Inside a robotic mower's shell, beside each rear wheel, the charging rails' front terminals sit in an open recess. This part screens them from mud and stones off the tyre. Datum: x rearward from the rear axle, heights measured up the wall from ground level, in mm.

- Terminals at about x -148, heights 172 and 216; cover at least 40 beyond them in front, and 30 above and below.
- The recess ends at x -128. Behind it is a flat wall with six spacer clips: x -95, -12 and 75, at heights 137 and 255. Their necks are 5 across, their heads 6.
- Two flange nuts, 14.2 across, stand out of this wall at x 42, heights 172 and 216.
- The tyre runs 23 to 30 from the wall, and the shell moves sideways, so stay thin.
- One on each side, 1,600 a year. Wet; no load but splashes.

Nothing here carries load, and space beside the tyre is short, so a flat sheet does the job. I cut it from 2 mm ABS on a steel-rule die, which makes the outline and every hole in one stroke.

The sheet is 293 × 146 mm, from x -205 to 88 and from height 122 to 268. That reaches 57 mm past the terminals in front, and 50 mm below and 52 mm above them. The part ahead of x -128 hangs free over the recess, since there is no wall to clip to.

Six 5 mm holes are to snap over the clips' heads and sit on their necks. With the solid heads drawn now they won't: 6 mm through a 5 mm hole stretches it by 20%, and ABS bears about 5%. So I'm asking the clips' designer for heads split crosswise, which give 0.5 mm on every side and close to 5 mm. The sheet can't go on over any others. Two 18 mm holes let the rail nuts stand through with almost 2 mm all round, so the sheet can lie close to the wall instead of clearing the nuts. Corners have a 14 mm radius.

Being flat with plain holes, the same piece turned over fits the other side. One die serves both.

CAD program (FreeCAD, mm):

```python
"""Inner cover. Drawn flat: x aft, y up the wall."""

from math import radians, tan

import FreeCAD as App
import Part
from FreeCAD import Vector

SIDES = (-1, 1)
UP = Vector(0, 0, 1)


def pierce(shape, points, d, reach=4):
    """Holes through the sheet at each point."""
    return shape.cut([Part.makeCylinder(d / 2, 2 * reach, Vector(x, y, -reach)) for x, y in points])


RIM_WIDTH, RIM_Z, REAR_RIM_Z = 22, 70, 111
SKIRT_DRAFT = 3.5
SKIRT = [(-675, 0), (-667, 115), (-643, 217), (-602, 303), (-541, 380), (-469, 438),
         (-394, 475), (-314, 493), (-238, 498), (-150, 496), (-20, 489), (180, 476)]
ARCH_Y = (249, 455)
RAIL_X = -51
RAIL_SPAN = 194
RAIL_Z = (172, 216)
COVER_CLIPS = [(x, z) for x in (-95, -12, 75) for z in (137, 255)]


def slope(angle):
    return tan(radians(angle))


skirt_line = Part.BSplineCurve()
skirt_line.interpolate([Vector(x, -y, RIM_Z) for x, y in SKIRT[:0:-1]] + [Vector(x, y, RIM_Z) for x, y in SKIRT])


def on_skirt(x, y, z):
    """The point on the skirt's skin nearest to x, y at height z."""
    foot, along = skirt_line.getD1(skirt_line.parameter(Vector(x, y, RIM_Z)))
    out = Vector(-along.y, along.x, 0).normalize()
    return foot - out * ((z - RIM_Z) * slope(SKIRT_DRAFT)) + UP * (z - RIM_Z)


def rail_nut(z):
    """Where a charging rail's rear leg meets the inner skin beside a wheel."""
    a, b = [on_skirt(RAIL_X + u * RAIL_SPAN / 2, 495, z) for u in SIDES]
    along = (b - a).normalize()
    out = UP.cross(along)
    leg = (a + b) * 0.5 + along * (RAIL_SPAN / 2)
    normal = Vector(0, 1, slope(3)).normalize()
    wall = Vector(0, ARCH_Y[1], REAR_RIM_Z) - normal * RIM_WIDTH
    return leg - out * ((leg - wall).dot(normal) / out.dot(normal))


COVER_X = (-205, 88)
COVER_Z = (122, 268)
COVER_T = 2
COVER_NUT_HOLE = 18  # round the nut on a charging rail's rear leg

nuts = [rail_nut(z) for z in RAIL_Z]
cover = Part.makeBox(COVER_X[1] - COVER_X[0], COVER_Z[1] - COVER_Z[0], COVER_T,
                     Vector(COVER_X[0], COVER_Z[0], -COVER_T / 2))
cover = cover.makeFillet(14, [e for e in cover.Edges if abs(e.CenterOfMass.z) < 0.01])
cover = pierce(cover, COVER_CLIPS, 5)  # needs clips with split heads, which close from 6 to 5
cover = pierce(cover, [(nut.x, nut.z) for nut in nuts], COVER_NUT_HOLE)

result = cover
Part.show(result)
```
